The tray of a parcel-sorting robot is tipped by a crank, and this part carries the push from the crank's pin to a pin under the tray. Both pins are 6 mm thick, parallel and 184 mm apart, and run in bought flanged bushes, 8 mm outside and 8 mm long with a 1 mm flange; there is 10 mm of width on the crank's pin and 11 mm in the tray's fork, whose root leaves 10 mm round the pin. It works in a 12 mm wide slot in the deck, in cardboard dust and without lubrication, with 131 N in normal use and up to 945 N either way in a jam; 2,000 are made a year.

Both pins lie in one plane, so a straight flat bar is enough. It is laser cut from 8 mm 6061 aluminium, and both eyes are drilled and reamed in one jig, which sets the 184 mm.

The thickness takes the whole 7 mm of bush behind the flange. With one flange it makes 9 mm, which leaves 1 mm of side play on the crank's pin and 2 mm in the fork. In the deck's slot it has 2 mm on each side.

The bar is 12 mm wide. Pushed with 945 N it could buckle sideways, but its limit is π² × 69,000 × 512 / 184² = 10 kN.

The eyes have a radius of 8.5 mm, which clears the fork's root. Beside the 8 mm bore 9 mm of width remain, so a jam gives 945 / (9 × 8) = 13 MPa. Curves of 12 mm radius lead from eye to bar.

The model, in build123d:

```python
"""Link."""

from build123d import *

LEAD_IN = 0.4
LINK_L = 184
PLATE_T = 8
LINK_W = 12
LINK_EYE_R = 8.5
BUSH_D = 8


def turned(points):
    """Half the section of a turned piece, from its radii and lengths."""
    with BuildSketch(Plane.XZ) as section:
        Polygon(*points, align=None)
    return section.sketch


def reamed(d, thickness):
    """A reamed hole through a plate, with a lead-in at both ends."""
    r = d / 2
    with BuildPart() as hole:
        revolve(turned([(0, 0), (r + LEAD_IN, 0), (r, LEAD_IN), (r, thickness - LEAD_IN), (r + LEAD_IN, thickness), (0, thickness)]), Axis.Z)
    return hole.part


def link_face():
    with BuildSketch() as face:
        Rectangle(LINK_L, LINK_W, align=(Align.MIN, Align.CENTER))
        with Locations((0, 0), (LINK_L, 0)):
            Circle(LINK_EYE_R)
        fillet([v for v in face.vertices() if abs(abs(v.Y) - LINK_W / 2) < 0.01], 12)
    return face.sketch


with BuildPart() as link:
    extrude(link_face(), amount=PLATE_T)
    with Locations((0, 0), (LINK_L, 0)):
        add(reamed(BUSH_D, PLATE_T), mode=Mode.SUBTRACT)

result = link.part
```
